- Holds the angle sensors of a direct-drive axis round its shaft. Two of three drives have encoder read heads, the third has limit switches; one part should serve all.
- Datum: the outer face of the motor stator's 214 mm flange, and the shaft's axis. Six M5 holes on 202 mm start at 0°.
- The stator's lead socket, 14 across, rises at radius 89, angle 212°.
- Encoder ring: 150 across, turning between 2 and 12 mm above the datum.
- Read heads: 17 × 36 × 12.5, at 90° and 270°, with 0.8 mm air gap. Their screws are M3, 11 from the inner face and 18 apart.
- Switches: 28 × 18 × 8, at 20° and 160°, outer ends at radius 97. Their M3 screws are 5 and 16 from that end.
- A cap of 252 inside diameter surrounds it all.
- In one of the two encoder drives a brake of 5 kg and 150 N m stands on the carrier, on four spacers 10 across, at 60°, 120°, 240° and 300°. Its M5 screws go on through carrier and stator into the housing. In the other two drives the screws at 0° and 180° also hold a light cable bridge.
- No other load but the sensors' weight. 36 a year.

Because the stator's flange is already flat and square to the shaft, the carrier can be a plain ring clamped under the same six M5 screws. It is laser cut from 4 mm aluminium, 216 mm outside and 153 inside, which leaves 1.5 mm round the turning encoder ring.

The brake's 150 N m put 150 / (4 × 0.101) = 371 N on each of its four screws. At a friction of 0.15 that takes 2.5 kN of clamping force, and an M5 screw tightened to 6 N m gives about 6 kN, so the plain ring passes the torque on without slipping.

Four millimetres give an M3 thread eight turns and put the read heads beside the ring's edge. Both sets of threads are tapped in every piece, four for the heads and four for the switches. That leaves four threads unused in each piece and saves a second part number.

The heads' own screw holes have play, so the air gap is set with a feeler, and the carrier needs no fine fit. The threads are drilled and tapped in a jig after cutting. A 16 mm hole lets the stator's socket through.

The model, in CadQuery:

```python
"""Sensor carrier. The datum, the outer face of the stator's flange, lies at z = 244; z points away from the motor."""

import math
import cadquery as cq

CLEARANCE = {3: 3.4, 4: 4.5, 5: 5.5, 6: 6.6, 8: 9, 10: 11, 12: 13.5, 16: 18}


def polar(radius, angle):
    return radius * math.cos(math.radians(angle)), radius * math.sin(math.radians(angle))


def circle(count, d, first=0):
    return [polar(d / 2, first + 360 * k / count) for k in range(count)]


PITCH_TRAVEL = 60
READ_GAP = 0.8
READER_AT = [(11, 9), (11, -9)]
SWITCH_AT = [5, 16]
CARRIER_Z = 244
CARRIER_T = 4
CARRIER_BORE = 153
SCALE_D = 150
STATOR_AT = circle(6, 202)
PLUG_AT = polar(89, 212)
PLUG_HOLE = 16
CARRIER_D = 216
DECK = CARRIER_Z + CARRIER_T  # the carrier's free face
READER_R = SCALE_D / 2 + READ_GAP
READER_TAPS = [(-s * y, s * (READER_R + x)) for s in (-1, 1) for x, y in READER_AT]  # the mean of two opposed heads cancels the ring's run-out
SWITCH_R, SWITCH_TURN = 97, PITCH_TRAVEL + 10  # the outer end of a pitch switch
SWITCH_TAPS = [polar(SWITCH_R - x, 90 + s * SWITCH_TURN) for s in (-1, 1) for x in SWITCH_AT]
CARRIER_TAPS = READER_TAPS + SWITCH_TAPS

result = (
    cq.Workplane("XY", origin=(0, 0, CARRIER_Z))
    .circle(CARRIER_D / 2)
    .circle(CARRIER_BORE / 2)
    .extrude(CARRIER_T)
    .faces(">Z")
    .workplane(origin=(0, 0, DECK))
    .pushPoints(STATOR_AT)
    .hole(CLEARANCE[5])
    .pushPoints([PLUG_AT])
    .hole(PLUG_HOLE)
    .pushPoints(CARRIER_TAPS)
    .hole(3)
)
```
